Front shell of an outdoor control panel that leans back 23°. Its rim closes on a rear shell at z 0, on a foam strip lying 0.9 to 2.4 mm inside the edge.

- **Outline:** x −67 to 87; y 0 to 93, and to 99.5 right of x 37.
- **Screws:** six M2.5 × 6 cap screws, each with an O-ring under its head, into the rear shell at (−59.5, 6), (33, 6), (80.5, 6), (−59.5, 87), (33, 87), (80.5, 93.5).
- **Display:** 102 × 66 mm, front at z 6 and glued to this shell, centred at (−11, 46); picture 86.4 × 51.8.
- **Key board:** face at z 2.05, four 2.2 mm tapping screws at x 43.8 and 72.5, y 6 and 93.
- **Keys** of a rubber mat, x 44.2 to 79 and y 8.6 to 89.6 with 2 mm corners, its rim squeezed against this shell by the key board, its web up to z 7.3, tops at 10.7: 19 round, 6.6 mm, from (50.3, 85) at 10.8 × 8.8 pitch, three a row; one 9.6 square at (50.3, 13.7); four arrows round (66, 24.8), radius 4.5 to 10.1. Lamp at (50.3, 23.4).

IP65; 3,000 a year.

The shell has some thirty openings and two levels, and a mould makes them all in one shot. It is PC-ABS with 2 mm walls, parted at the rim.

Over the display the face lies at z 8, so its underside meets the display's front at 6. Over the keys it rises to 9.3, leaving the mat's web just under it and the keys 1.4 mm proud.

The window is 88 × 55.5 mm, so the whole picture shows, and its edges slope outward at 25° so that they don't hide the picture from the side. Round key holes are about 7.1 mm, 0.25 mm clear of each key.

The mat keeps water out where its rim presses on the face's underside. With the square key at y 13.7, its hole would reach down to y 8.7 and the mat ends at 8.6, so 0.1 mm would be left to seal on, where the other sides have 1 mm or more. The hole is therefore centred 1 mm higher, at y 14.7. That leaves 1.1 mm below it, and 2.3 mm of face between it and the left arrow's hole. The mat's designer is asked to move the key up by the same 1 mm, and the key board's designer its switch.

At a radius of 2 mm, the mat's lower right corner would run up to 0.3 mm into the boss of the screw at (80.5, 6). The key board is cut out round that boss, beyond x 76.4 and below y 10.4, so it wouldn't press the rim there either. The mat's designer is asked to round this corner to 7 mm: it then clears the boss by 1.7 mm, and all but 0.2 mm of the rim's 1.5 mm width stays on the board.

Four raised spokes and a middle pad separate the arrow keys for a thumb that isn't looking. The six case screws sit in deep pockets, their heads bearing 2.5 mm above the rim, so short screws reach the rear shell. Four blind bosses hold the key board, so no screw pierces the face there.

The model, in CadQuery:

```python
"""Bezel. Its rim, z 0 in the brief, lies at z 8 here; x and y are the brief's."""

import math
import cadquery as cq

PANEL_X0, PANEL_X1, PANEL_H, KEYPAD_X, KEYPAD_H = -67, 87, 93, 37, 99.5
BACK_H, BEZEL_H, KEYPAD_TOP = 8, 16, 17.3
WINDOW, WINDOW_AT = (88, 55.5), (-11, 46)
BEZEL_SCREWS = [(-59.5, 6), (33, 6), (80.5, 6), (-59.5, 87), (33, 87), (80.5, 93.5)]
KEY_X, KEY_Y, KEY_PITCH, KEY_D = 50.3, 85, (10.8, 8.8), 6.6
ROUND_KEYS = [(KEY_X + i * KEY_PITCH[0], KEY_Y - k * KEY_PITCH[1]) for k in range(7) for i in range(3 if k < 6 else 1)]
ENTER_AT, CURSOR_AT, CURSOR_R, LAMP_AT = (KEY_X, 14.7), (66, 24.8), 7.2, (KEY_X, 23.4)  # the square key lies 1 mm above the brief's place, so that the mat seals below it
KEY_BOARD_Z, KEY_SCREWS = 8.45, [(43.8, 6), (72.5, 6), (43.8, 93), (72.5, 93)]
BOARD_T = 1.6
UP = cq.Vector(0, 0, 1)


def tan(degrees):
    return math.tan(math.radians(degrees))


def centred(w, h, r=0, at=(0, 0)):
    x0, x1, y0, y1 = at[0] - w / 2, at[0] + w / 2, at[1] - h / 2, at[1] + h / 2
    return [(x0, y0, r), (x1, y0, r), (x1, y1, r), (x0, y1, r)]


def outline(points, z, inset=0):
    """A wire at height z through counterclockwise corners (x, y, radius). inset moves every side inward."""
    spots = [cq.Vector(x, y, z) for x, y, r in points]
    ends = []
    for k, (x, y, r) in enumerate(points):
        before = (spots[k] - spots[k - 1]).normalized()
        after = (spots[(k + 1) % len(spots)] - spots[k]).normalized()
        corner = spots[k] + UP.cross(before + after) * (inset / (1 + before.dot(after)))
        if r > 0:
            turn = math.atan2(before.cross(after).z, before.dot(after))
            r -= math.copysign(inset, inset * turn)
            leg = r * math.tan(abs(turn) / 2)
            middle = corner + (after - before).normalized() * (r * (1 / math.cos(turn / 2) - 1))
            ends.append((corner - before * leg, middle, corner + after * leg))
        else:
            ends.append((corner, None, corner))
    edges = []
    for (start, middle, end), following in zip(ends, ends[1:] + ends[:1]):
        if middle is not None:
            edges.append(cq.Edge.makeThreePointArc(start, middle, end))
        edges.append(cq.Edge.makeLine(end, following[0]))
    return cq.Wire.assembleEdges(edges)


def prism(points, z0, z1, draft, inset=0):
    """The outline from z0 to z1, narrowing by the draft angle."""
    wires = [outline(points, z0, inset), outline(points, z1, inset + (z1 - z0) * tan(draft))]
    return cq.Workplane(obj=cq.Solid.makeLoft(wires, True))


def post(at, d, length, draft=0):
    """A round boss or pin upward from at, narrowing by the draft angle."""
    return (
        cq.Workplane("XZ", origin=at)
        .polyline([(0, 0), (d / 2, 0), (d / 2 - length * tan(draft), length), (0, length)])
        .close()
        .revolve(360, (0, 0), (0, 1))
    )


PANEL_EDGE = [(PANEL_X0, 0, 5), (PANEL_X1, 0, 5), (PANEL_X1, KEYPAD_H, 5), (KEYPAD_X, KEYPAD_H, 4), (KEYPAD_X, PANEL_H, 1), (PANEL_X0, PANEL_H, 5)]
SCREW_FLOOR = BACK_H + 2.5  # where the bezel's screws bear
MAT_Z = KEYPAD_TOP - 3


def bezel_body(wall=0):
    body = prism(PANEL_EDGE, BACK_H - wall, KEYPAD_TOP - wall, 5, inset=wall)
    if not wall:
        body = body.faces(">Z").edges().fillet(1)
    for x0, x1, top, high in (
        (-80, KEYPAD_X + 1 + wall, BEZEL_H, PANEL_H),
        (KEYPAD_X + 1, 100, KEYPAD_TOP + 0.1, KEYPAD_H),
    ):  # the face, and its bevelled top edge
        body = body.cut(
            cq.Workplane("YZ", origin=(x0, 0, 0))
            .polyline([(-5, top - wall), (high - 9.5, top - wall), (high + 5, top - wall - 5.5), (high + 5, 25), (-5, 25)])
            .close()
            .extrude(x1 - x0)
        )
    return body


def round_cursor(corners, turn):
    """Corners turned about the cursor's middle."""
    c, s = math.cos(math.radians(turn)), math.sin(math.radians(turn))
    return [(CURSOR_AT[0] + x * c - y * s, CURSOR_AT[1] + x * s + y * c, r) for x, y, r in corners]


def cursor_key(turn):
    """One of the four arrow keys round the cursor's middle."""
    return round_cursor([(CURSOR_R - 2.7, -2.6, 0.8), (CURSOR_R + 2.9, -5.9, 1.6), (CURSOR_R + 2.9, 5.9, 1.6), (CURSOR_R - 2.7, 2.6, 0.8)], turn)


def cursor_guard(turn):
    """The raised spoke between two arrow keys."""
    return round_cursor([(3, -0.8, 0), (11.5, -1.7, 0.9), (11.5, 1.7, 0.9), (3, 0.8, 0)], turn)


KEY_SHAPES = [centred(9.6, 9.6, 2.5, ENTER_AT), *[cursor_key(turn) for turn in (0, 90, 180, 270)]]

cavity = bezel_body(2)
for x, y in BEZEL_SCREWS:
    cavity = cavity.cut(post((x, y, BACK_H - 3), 7.8, 13, -1))
for x, y in KEY_SCREWS:
    cavity = cavity.cut(post((x, y, KEY_BOARD_Z + BOARD_T), 4.6, 6, -1))

bezel = bezel_body().cut(cavity)
bezel = bezel.cut(prism(centred(*WINDOW, 1, WINDOW_AT), BEZEL_H - 2.1, BEZEL_H + 1, -25))
for turn in (45, 135, 225, 315):
    bezel = bezel.union(prism(cursor_guard(turn), KEYPAD_TOP - 0.1, KEYPAD_TOP + 1, 8))
bezel = bezel.union(prism(centred(7.6, 7.6, 1.2, CURSOR_AT), KEYPAD_TOP - 0.1, KEYPAD_TOP + 1, 8))
bezel = bezel.cut(prism(centred(5, 5, 1, CURSOR_AT), KEYPAD_TOP - 0.3, KEYPAD_TOP + 1.1, -15))
for x, y in BEZEL_SCREWS:
    bezel = bezel.cut(post((x, y, SCREW_FLOOR), 5.2, 8, -1.5))
    bezel = bezel.cut(post((x, y, BACK_H - 1), 2.9, 4))
for x, y in KEY_SCREWS:
    bezel = bezel.cut(post((x, y, KEY_BOARD_Z + BOARD_T), 1.85, 5.3, 0.5))
for x, y in ROUND_KEYS:
    bezel = bezel.cut(post((x, y, MAT_Z), KEY_D + 0.5, 4, -1))
for shape in KEY_SHAPES:
    bezel = bezel.cut(prism(shape, MAT_Z, KEYPAD_TOP + 1, -1, inset=-0.2))
bezel = bezel.cut(post((*LAMP_AT, MAT_Z), 2.5, 4))

result = bezel
```
